Right-hand mount of a 10 kg brush head on a cleaning robot. It is fixed to the rear face of the head's aluminium beam and bolts to the side of the robot's frame. Positions: y back from the beam's rear face, z up from the glass.

- Beam face: z 42 to 122.
- Two M8 bolts in the frame at y 41, z 86 and z 58. The frame starts 26 mm behind the beam and is 30 mm deep.
- The head tilts about the upper bolt to set the brush, which lies 160 mm ahead of it and moves from 5 mm up to 15 mm down.
- A motor beside the bolts leaves room only for a ring spanner. The head must lift off with both bolts slackened, not removed.
- An 8 mm cable crosses at y 13, z 77, in a grommet for a 16 mm hole.
- Outdoors, wet; 300 a year.

The bolts must stay in the frame, so the plate has to lift off them. I cut one slot for both, open at the bottom. Its top is a close 8.4 mm seat on the upper bolt, which serves as the pivot.

Below the pivot the slot widens. Over the brush's travel the lower bolt shifts 0.9 mm one way and 2.6 mm the other, and the sloping sides follow that with about 0.4 mm to spare. At the bottom edge the slot is 14 mm wide, which also helps to find the bolts.

The plate is 6 mm aluminium, 56 mm deep and 68 mm high, laser-cut and welded to the beam. Half the head's weight stresses it by only about 1 MPa at the weld. The faces under the bolts stay bare, because paint would creep and loosen the clamp.

The price of the open slot is that only friction resists an upward pull on this side.

CAD program (CadQuery, mm):

```python
"""Cable bracket. Its slot widens from the pivot and is open below: to lift the head off, the two bolts beside the brush motor need only be slackened."""

import cadquery as cq

HALF_LENGTH = 345
TUBE_W = 30
TUBE_Y = HALF_LENGTH - TUBE_W / 2
BAY_Y = HALF_LENGTH - TUBE_W
PLATE_T = 6
CLEAR = {3: 3.4, 4: 4.5, 5: 5.5, 6: 6.6, 8: 9}
FINE_HOLE = 8.4  # ISO 273 fine for M8: it sets the height of the brush head's pivot
BEAM_Y = 386
BEAM_REAR = BEAM_Y - TUBE_W / 2
BRACKET_Z, BRACKET_BOLT_Z = (44, 112), (58, 86)
BITE_RANGE = (-5, 15)
BRUSH_Y = 490
BRUSH_CABLE_Y = 358
BRUSH_CABLE_Z = 77
BRACKET_GROMMET = (8.5, 16, 20)

PIVOT = TUBE_Y - BEAM_REAR, BRACKET_BOLT_Z[1]


def swing(z):
    """How far back and forward of the pivot a bolt at that height moves in the bracket, over the range of the bite."""
    return [bite * (PIVOT[1] - z) / (BRUSH_Y - TUBE_Y) for bite in BITE_RANGE]


def bracket():
    """x runs forward from the beam's rear face, y up from the glass."""
    length = BEAM_REAR - BAY_Y
    return (
        cq.Workplane("XY")
        .box(length, BRACKET_Z[1] - BRACKET_Z[0], PLATE_T, centered=(False, False, True))
        .translate((-length, BRACKET_Z[0], 0))
        .edges("|Z and <X")
        .fillet(5)
        .faces(">Z")
        .workplane(origin=(0, 0, 0))
        .pushPoints([PIVOT])
        .hole(FINE_HOLE)
    )


(y, z), low = PIVOT, BRACKET_Z[0]
back, forward = swing(low)
slot = [(y - FINE_HOLE / 2, z), (y + back - CLEAR[8] / 2, low), (y + forward + CLEAR[8] / 2, low), (y + FINE_HOLE / 2, z)]

result = (
    bracket()
    .cut(cq.Workplane("XY").polyline(slot).close().extrude(PLATE_T, both=True))
    .faces(">Z")
    .workplane(origin=(0, 0, 0))
    .pushPoints([(BRUSH_CABLE_Y - BEAM_REAR, BRUSH_CABLE_Z)])
    .hole(BRACKET_GROMMET[1])
)
```
